A mobile robot's steel frame has a battery bay in its middle, and each end of the bay needs a wall that ties the floor plate to an end plate 55 mm above it. Measured from the robot's middle, the bay's two side walls end 174 mm out, with their outer faces 98 mm either side of the centreline; the end plates start at the same 174 mm. Above the end plates the side walls run on outward for 110 mm or more, welded to the plates' tops. At one end the end plate carries two castors, each pushing up with as much as 750 N. They swivel 94 mm beyond the plate's inner edge, and their wheels trail by 24 mm. At the other end a swinging wheel arm passes on each side, its inner face 136.5 mm from the centreline. The frame is used indoors. 200 are needed a year, and one pattern should serve both ends.

This wall only has to join four neighbours, so a flat plate will do: 6 mm S235, laser-cut, welded in and powder coated with the frame. Its height is the gap, 55 mm. Its width is set by the end with the swinging arms. At 264 mm it stops 132 mm from the centreline, 4.5 mm short of them, and still runs 34 mm past the side walls, which leaves room for a weld on both sides of each wall.

Strength isn't in question. Even if both castors' 1,500 N went straight through it, the stress at the slot would be 1,500/(164 x 6) = 1.5 MPa. Their lever counts for more: with the wheels trailing outward it is 94 + 24 = 118 mm and makes 177 N m, which the side walls take where they run on above the end plate. If this wall had to take it all in bending, that would add 177,000/(164 x 6²/6) = 180 MPa, some 181 MPa in all against S235's yield of 235 MPa. So a 100 x 24 mm slot can open its middle. The outline is the same about its centreline, so one part fits either end, whichever face is turned outward.

CAD program (CadQuery, mm):

```python
"""Cross plate, drawn lying flat: x runs across the robot from its centreline, y up from the floor plate, and z outward from the face that stands 174 mm from the robot's middle."""

import cadquery as cq

FLOOR_GAP, BASE_T = 37, 8
BASE_Z = FLOOR_GAP + BASE_T
CROSS_W = 264
CROSS_T = 6
CASTOR_H = 100

result = (
    cq.Workplane("XY")
    .center(0, (CASTOR_H - BASE_Z) / 2)
    .rect(CROSS_W, CASTOR_H - BASE_Z)
    .slot2D(100, 24)
    .extrude(CROSS_T)
)
```
